Two of these contacts, one on each side, grip a busway bar 6.35 mm thick and share its 225 A; a box has three such pairs, so 9,000 are needed a year. Each is clamped to one face of a copper strap, 5 mm thick and 30 mm wide, by M6 bolts 9 and 25 mm behind the strap's front end, and the bar's edge stops 61 mm in front of that end, up to 2 mm off line. A steel spring, 2 mm thick, lies over the contact and bears on it 45 mm in front of the strap; together they should press the bar with about 120 N a side, also when hot, and the whole pair must pass through a slot of 35 x 21 mm.

The leaf must conduct well and still be springy when warm. CuCr1Zr conducts about a fifth less well than plain copper, but it is much stronger and keeps its spring at heat that would slacken copper, and the steel spring behind it keeps up the force. At 9,000 a year it is stamped in a progressive die from 2.5 mm strip, then tumbled and silvered for a low contact resistance.

It is 34 mm wide, which fits the slot. A 2 mm slit divides the front into two fingers, so each finds its own contact on a bar that is not quite true. The fingers carry 112.5 / (2 x 16 x 2.5) = 1.4 A/mm².

The leaf bows outward to a knee under the spring's tip, then inward to a rounded contact line about 67 mm from the strap's end, 6 mm past the bar's edge. At rest a pair stands 3.6 mm apart there, so the bar spreads each leaf by 1.4 mm. The tips flare by 30 degrees to a mouth of about 12 mm, which catches a bar that is 2 mm off line.

CAD program (build123d, mm):

```python
"""Jaw leaf."""

from math import cos, radians, sin
from build123d import *

JAW_W, LEAF_T, LEAF_R, SLIT_W, SLIT_END = 34, 2.5, 5, 2, 42
ROOT_L = 34
ROOT_BOLTS = (9, 25)
KNEE, KNEE_RISE, PINCH, PINCH_DROP, FLARE, FLARE_ANGLE = 46, 2, 68, 0.9, 9, 30
STRAP_T = 5
SLOT_H = 21
CLEAR = {6: 6.6, 8: 9}


def step(point, length, angle):
    return point[0] + length * cos(radians(angle)), point[1] + length * sin(radians(angle))


def bent(path, t, r):
    """Section of bent sheet about its middle line, with inside radius r."""
    with BuildSketch() as sketch:
        with BuildLine():
            FilletPolyline(*path, radius=r + t / 2)
        trace(line_width=t)
    return sketch.sketch


# Drawn at rest and rigid; the bar spreads it 1.4 at the pinch
root = (STRAP_T + LEAF_T) / 2
pinch = (-PINCH, root - PINCH_DROP)
with BuildPart() as part:
    with BuildSketch(Plane.YZ):
        add(bent([(ROOT_L, root), (0, root), (-KNEE, root + KNEE_RISE), pinch, step(pinch, FLARE, 180 - FLARE_ANGLE)], LEAF_T, LEAF_R))
    extrude(amount=JAW_W / 2, both=True)
    with BuildSketch():  # slit between the fingers, bolt holes
        with Locations((0, -SLIT_END - PINCH / 2)):
            SlotOverall(PINCH, SLIT_W, rotation=90)
        with Locations(*[(0, y) for y in ROOT_BOLTS]):
            Circle(CLEAR[6] / 2)
    extrude(amount=SLOT_H, mode=Mode.SUBTRACT)

result = part.part
```
